- Pushed with a 0.6 x 3.5 mm screwdriver, at up to 30 N, to open a live spring clamp in a terminal block. It must insulate the blade, and the plastic must be V-0.
- Datum: u from the spring's post toward the wire, z from the housing's top face.
- Shaft: u = −0.2 to 3.75, 4.4 mm wide. Its two end walls bulge inward by about 0.35 mm, because a wire funnel lies close behind one.
- A shoulder in the shaft, 2.6 mm wide, spans u = −0.5 to 0.85 with its top at z = −5.1.
- Below z = −7 the shaft opens into a chamber reaching u = 5.05. The wire passes through the middle 3.2 mm of that wall. The chamber's floor is at z = −16.6; from u = 4.65 on it, a finger slopes up to u = 2.35 at z = −12.95.
- The spring's tongue, 2.8 mm wide, lies at z = −10.4 under u = 3.8, sloping 19 degrees down toward the wire. It must be pushed down 3.4 mm there, and it pushes back.
- Goes in from above and must stay in without the spring's help.
- Left and right clamps are mirrored; 8 million a year in all.

PA6 V0 insulates the blade and is a V-0 grade, and injection moulding suits 8 million small pieces. Apart from a flute that keeps the gate's stub off the shaft, the button is symmetrical across its width, so one moulding serves left and right clamps.

The head is 3.75 x 4.2 mm, with 0.1 mm of play all round and a cross recess for the blade. The 3.5 mm blade can follow the head down only when held across the shaft's 4.4 mm width: the other way, the bulging end walls leave 3.25 mm. The head's ends are waisted by 0.35 mm to follow the shaft. Its underside sits 3.4 mm over the shoulder, which ends the stroke. Skirts on both sides of the shoulder keep the head from tilting.

A nose of 0.5 mm radius presses the tongue. Two cheeks, 0.6 mm thick and 3 mm apart, straddle it and slide on the wall beside the wire's path. Their barbs reach 1.25 mm past the stem and sit 0.3 mm under the ceiling, so the button is captive. They snap in as the stem bends.

The model, in build123d:

```python
"""Button. x is the brief's u, y = 0 is the middle of the width, and z = 0 lies HEIGHT below the housing's top face."""

from build123d import *

WIDTH = 6.2
HEIGHT = 35.3
DRAFT = 0.5
MARK = 0.1
FLOOR_Z = 18.7
BUTTON_W, CHEEK, PLAY = 4.2, 0.6, 0.1
HEAD_U, STEM_U, FACE_U, BARB_U = -0.1, 2.1, 3.65, 4.9
HEAD_L, HEAD_MID, WAIST, WAIST_R = FACE_U - HEAD_U, (FACE_U + HEAD_U) / 2, 0.35, 2.5
BUTTON_TOP, BARB_Z, TIP = HEIGHT + 0.1, 28, (BARB_U, 22.3)
HEAD_Z, SKIRT_Z = 33.6, 32.1  # undersides of the head and of its skirts
PUSH_U, PUSH_Z, PUSH_R = 3.8, 25.47, 0.5  # nose on the spring
STOP_U = 0.85
GATE_Z, GATE_SINK = 31.5, 0.15


def outline(*corners, r=0):
    """A face from corners (x, z) or (x, z, radius); r rounds those without a radius of their own."""
    with BuildSketch() as face:
        with BuildLine():
            FilletPolyline([c[:2] for c in corners], radius=[(*c, r)[2] for c in corners], close=True)
        make_face()
    return face.sketch


def window(x0, x1, z0, z1, r=0):
    return outline((x0, z0), (x1, z0), (x1, z1), (x0, z1), r=r)


def drafted(sketch, plane, depth):
    """A prism for each face of a sketch on a plane, narrowing away from that plane."""
    prisms = []
    for face in sketch.faces():
        prism = Solid.extrude(plane * face, plane.z_dir * depth)
        walls = prism.faces().filter_by(plane, reverse=True)
        prisms.append(prism.draft(walls, plane, DRAFT if depth > 0 else -DRAFT))
    return prisms


def head_section(play=0):
    """A button's head from above, waisted to leave a wall beside the funnels."""
    with BuildSketch() as head:
        Rectangle(HEAD_L + 2 * play, BUTTON_W + 2 * play)
        with GridLocations(HEAD_L + 2 * (WAIST_R - WAIST), 0, 2, 1):
            Circle(WAIST_R - play, mode=Mode.SUBTRACT)
    return head.sketch


heel = (STEM_U, 27.2, 2)
barbs, gap = Plane.YZ.offset(BARB_U), BUTTON_W / 2 - CHEEK
with BuildPart() as button:
    # two barbed wedge cheeks that slide on the chamber's wall
    with BuildSketch(Plane.XZ):
        add(outline((STEM_U, BARB_Z), heel, (2.7, 25.75), (*TIP, 0.2), (BARB_U, BARB_Z, 0.1)))
    extrude(amount=BUTTON_W, both=True)
    add(drafted(window(-gap, gap, FLOOR_Z, HEAD_Z), barbs, -BARB_U), mode=Mode.SUBTRACT)
    # head, stem and nose; between the cheeks the stem is cut back, so that only the nose meets the spring
    with BuildSketch(Plane.XZ):
        add(outline((FACE_U, BUTTON_TOP), (HEAD_U, BUTTON_TOP), (HEAD_U, SKIRT_Z, 0.1), (STOP_U, SKIRT_Z),
                    (STEM_U, SKIRT_Z - 1), heel, (PUSH_U, PUSH_Z - PUSH_R / 2), (PUSH_U + PUSH_R, PUSH_Z), (FACE_U, 27.2)))
        with Locations((PUSH_U, PUSH_Z)):
            Circle(PUSH_R)
    extrude(amount=BUTTON_W, both=True)
    add(drafted(window(-BUTTON_W / 2, BUTTON_W / 2, FLOOR_Z, HEIGHT + 1), barbs, -WIDTH), mode=Mode.INTERSECT)
    middle = Vector(HEAD_MID, 0, BUTTON_TOP)
    with BuildSketch(Plane(middle)):
        Rectangle(HEAD_L, BUTTON_W)
        add(head_section(), mode=Mode.SUBTRACT)
    extrude(amount=BARB_Z - 0.5 - BUTTON_TOP, mode=Mode.SUBTRACT)
    # skirts straddle the shoulder and hold the head upright, so the barbs pass the shaft only as the stem bends
    with BuildSketch(Plane.XZ):
        add(window(-1, STOP_U + 3 * PLAY, BARB_Z, HEAD_Z))
    extrude(amount=gap, both=True, mode=Mode.SUBTRACT)
    # flute that keeps the gate's stub off the shaft
    with Locations((STEM_U, BUTTON_W / 2 + 1 - GATE_SINK, GATE_Z)):
        Cylinder(1, WIDTH, rotation=(0, 90, 0), mode=Mode.SUBTRACT)
    # low step along the sloping edge of each cheek
    with BuildSketch(Plane.XZ.offset(BUTTON_W / 2), Plane.XZ.offset(-BUTTON_W / 2)):
        add(outline((1, 29), (2.3, 29), (2.9, 26.2), (4.4, 22.9), (1, 22.9)))
    extrude(amount=MARK, both=True, mode=Mode.SUBTRACT)
    # cross recess and dimple for a screwdriver
    for plane in (Plane.XZ, Plane.YZ):
        with BuildSketch(Plane(middle, plane.x_dir, plane.z_dir)):
            add(outline((-0.7, 0), (-0.35, -0.5), (0.35, -0.5), (0.7, 0)))
        extrude(amount=BUTTON_W, both=True, mode=Mode.SUBTRACT)
    with Locations(middle):
        Cone(0.5, 1.2, 0.9, align=(Align.CENTER, Align.CENTER, Align.MAX), mode=Mode.SUBTRACT)

result = button.part
```
